- Seals the battery lid of an outdoor drone against rain and dust.
- Datum: hatch centre, on the flat deck.
- The deck is flat from radius 183. A rain lip rises inside that; hinge and latch leaves start at radius 193.
- The lid's underside is a flat ring from radius 181 to 208. Shut, it stands 3.5 mm above the deck.
- One hinge and one finger latch opposite close the lid, so the whole seal may push back with no more than 50 N.
- Opened at every battery change, -20 to 40 °C.
- Quantity: 60 a year.

The closing force settles this part. With a hinge on one side and a latch on the other, a stiff seal would bow the lid between them and leak at the sides.

I use very soft urethane foam, 5 mm thick, pressed to the 3.5 mm gap. That is 30%, where this grade pushes back with 7 kPa. The ring is 5 mm wide, from radius 184 to 189, an area of 5,860 mm². The force is then 41 N at room temperature, inside the limit. Urethane foam stiffens in the cold, though, and 50 N on this area allows only 8.5 kPa. At -20 °C this grade may well exceed that, so its push at 30% must be measured there before the sheet is bought. If it is over 8.5 kPa, the ring must be cut from a soft silicone foam that stays below it. A ring twice as wide would need about 80 N.

It lies 1 mm outside the start of the flat and 4 mm clear of the hinge and latch leaves, so it runs round unbroken. The section is a plain rectangle, laser-cut from sheet in one piece with no joint to leak.

CAD program (FreeCAD, mm):

```python
"""Lid gasket."""

import FreeCAD as App
import Part
from FreeCAD import Vector

GASKET_R, GASKET_W, GASKET_T = 184, 5, 5  # extra soft urethane foam, 7 kPa at 30%: 40 N shut the lid

outside = 2 * (GASKET_R + GASKET_W)
bore = 2 * GASKET_R
height = GASKET_T

result = Part.makeCylinder(outside / 2, height).cut(Part.makeCylinder(bore / 2, height))
Part.show(result)
```
